On a patient trolley, a gearmotor turns a 15 mm shaft through two equal gears, 48 mm over their tips and 20 mm wide, 44 mm apart. This part encloses them. It is screwed to a flat wall, from which all depths count. The gear lies 6 to 26 mm deep, and behind it the shaft runs in a 32 × 9 mm bearing whose near face is at 27. A like bearing in the wall carries the shaft on the gear's other side. The motor comes from the back with its pinion on. Its flange has a 50 mm pilot and four M5 screws on a 70 mm circle, and must seat at 41.5. A fixed guard tube, 25 mm outside, ends in the back round the shaft. The teeth press with up to 2 kN. Each trolley has four such places, two of them without a motor, so 800 are needed a year.

Gears 44 mm apart need their bearing and motor held in one solid piece. The case is milled from a 6061 block, 109 × 74 × 41.5 mm. Gear room, bearing seat and motor pilot are all cut from the open side in one set-up, so the mill sets the centre distance.

The gear room is 52 mm across and 27 deep, 2 mm clear round the tips. It breaks into the 50 mm pilot bore, and there the gears mesh. The pinion's 48 mm tips pass that bore, so motor and pinion come out together without opening the case.

Behind the 31.98 mm bearing seat, 5.5 mm of metal takes the bearing's edge. A 3.5 mm recess in the back holds the guard tube.

Six 5.5 mm holes run right through, so four screws clamp motor, case and wall together. Their 0.25 mm of play all round lets the case line up on the shaft before the screws are tightened. The places without a motor use the same case, with the pilot bore plugged.

The model, in OpenSCAD:

```openscad
// Gear case. Its open side is at z = 0, on the wall, and depths run toward -Z; the shaft's axis is Z, and the motor's lies toward +X.

$fn = 96;
eps = 0.01;

CLEAR_M5 = 5.5;

BEARING_D = 32;
BEARING_W = 9;
BEARING_SEAT = BEARING_D - 0.02;  // N7
MODULE = 2;
GEAR_TEETH = 22;
GEAR_SPAN = MODULE * GEAR_TEETH;
CASE_H = 41.5;
CASE_POCKET = 27;
CASE_ROOM = 52;
CASE_OPENING = 23;
CASE_SCREWS = [[2, -31], [2, 31]];
MOTOR_PILOT = 50;
MOTOR_PCD = 70;
MOTOR_SCREWS = [for (k = [0:3]) [GEAR_SPAN, 0] + polar(MOTOR_PCD / 2, 45 + 90 * k)];  // on the gear case
GUARD_D = 25;
GUARD_SEAT = 3.5;

function polar(radius, angle) = radius * [cos(angle), sin(angle)];

module outline() {
    hull()
        for (side = [-1, 1]) {
            translate([-31 + 30, side * (37 - 30)]) circle(r = 30);
            translate([78 - 10, side * (37 - 10)]) circle(r = 10);
        }
}

// A round cutter from z = start to z = end.
module bore(d, start, end, spot = [0, 0]) {
    translate([spot[0], spot[1], start]) cylinder(d = d, h = end - start);
}

floor_z = -CASE_POCKET;

difference() {
    translate([0, 0, -CASE_H]) linear_extrude(CASE_H) outline();

    bore(CASE_ROOM, floor_z, eps);
    bore(BEARING_SEAT, floor_z - BEARING_W, floor_z + eps);
    bore(CASE_OPENING, -CASE_H - eps, eps);
    bore(GUARD_D + 0.2, -CASE_H - eps, -CASE_H + GUARD_SEAT);
    bore(MOTOR_PILOT, -CASE_H - eps, eps, [GEAR_SPAN, 0]);
    for (spot = concat(CASE_SCREWS, MOTOR_SCREWS))
        bore(CLEAR_M5, -CASE_H - eps, eps, spot);
}
```
